Once an operator has set an M6 x 1 stop screw, it must stay put while the slide it stops knocks against it on every cycle. Design the piece that locks it.

The datum is the back face of the steel nut through which the screw runs. For the wire sizes in use, the screw's tail stands 11.5 to 14.5 mm out of that face. Its end has a 3 mm hexagon socket, and the operator holds the screw there with a key while locking it. The nut's face reaches 6.45 mm above the axis and more than that on the other sides. There is open space behind.

The stop pulls the screw away from the operator with up to 294 N, and all of it can come onto this piece. It is worked by hand with common tools, in metal dust. 50 a year.

A second nut on the tail, jammed against the first, locks the screw at any setting and needs no extra hole. It is turned and tapped from free-cutting steel bar.

At 8 mm long it has eight turns of thread, more than a standard M6 nut, which suits a joint that is undone often. It still leaves at least 3.5 mm of the tail standing out, so the socket stays easy to find.

The diameter is 14 mm. Inside its 0.5 mm chamfer, the end face presses on the nut over roughly 100 mm², so 294 N mean about 3 N/mm².

Two flats, 12 mm apart, take an open spanner. They cover only the rear 4 mm: the front half stays round and keeps its full face against the nut.

CAD program (CadQuery, mm):

```python
"""Lock sleeve."""

import cadquery as cq

edge = 0.5  # broken edge
lock_d, lock_l, lock_af = 14, 8, 12

result = (
    cq.Workplane("XY")
    .circle(lock_d / 2)
    .extrude(lock_l)
    .edges("%CIRCLE")
    .chamfer(edge)
    .faces(">Z")
    .workplane(origin=(0, 0, lock_l))
    .hole(6)  # M6
    .faces(">Z")
    .workplane(origin=(0, 0, lock_l))
    .rarray(lock_d, 1, 2, 1)
    .rect(lock_d - lock_af, lock_d)
    .cutBlind(-lock_l / 2)
)
```
